Two parallel roller chains lift a robot's arm, and no two chains are equally long. This beam joins their ends to the load so that both pull alike.

- Pivot: a greased steel bush of 27.94 mm diameter, clamped against a flat plate. Between the plate and the bush's 36 mm flange there are 16.5 mm.
- Chains: 30 mm to each side of the pivot. Their anchors are welded to the beam's outer face, and the chains run 27 mm from the plate.
- It must make up 4 mm of difference in length.
- If a chain breaks, the beam must come to rest on a flat stop, 28.4 mm below the pivot and 110 mm long, while the other chain carries everything.
- Load: 3.4 kN in all, with the arm accelerating upward.
- Two per machine, so 240 a year.

A plain rocking bar does it: 110 x 50 mm with 5 mm corners, laser-cut from 15 mm S355 plate. The anchors are welded on first and the 28 mm bore is reamed afterwards, so heat can't pull it out of round.

The 15 mm thickness leaves 1.5 mm beside the bush's flange. That covers the plate's tolerance and the paint, and the beam still rocks.

Level, its lower edge is 25 mm below the pivot, 3.4 mm above the stop. A corner touches at 4°, and by then the chain ends have moved 2 x 30 x sin 4° = 4.2 mm apart, which is the difference asked for.

With one chain gone, 3.4 kN acts 30 mm from the pivot. The section through the bore has a modulus of 5,150 mm³, so the bending stress is 102,000 / 5,150 = 20 MPa. The chain also pulls 27 - 7.5 = 19.5 mm in front of the beam's middle, and so twists it with 3,400 x 19.5 = 66,300 N mm. If the two 11 x 15 mm strips above and below the bore share that as plain torsion, each has 33,150 / (0.226 x 15 x 11²) = 81 MPa of shear. Together that makes √(20² + 3 x 81²) = 142 MPa, well under the 355 MPa at which S355 yields. Size here comes from the tilt and the room for the anchors, not from strength.

CAD program (FreeCAD, mm):

```python
"""Equaliser."""

import FreeCAD as App
import Part
from FreeCAD import Vector

EQUALISER = (110, 50, 15)
EQUALISER_R = 5
PIVOT_D = 28


def make_equaliser():
    """Rocks until both chains pull alike. If one breaks, it tilts onto its stop and the other carries the load."""
    length, width, thickness = EQUALISER
    beam = Part.makeBox(length, width, thickness, Vector(-length / 2, -width / 2, 0))
    corners = [e for e in beam.Edges if e.BoundBox.ZLength > thickness / 2]
    beam = beam.makeFillet(EQUALISER_R, corners)
    return beam.cut(Part.makeCylinder(PIVOT_D / 2, thickness))


result = make_equaliser()
Part.show(result)
```
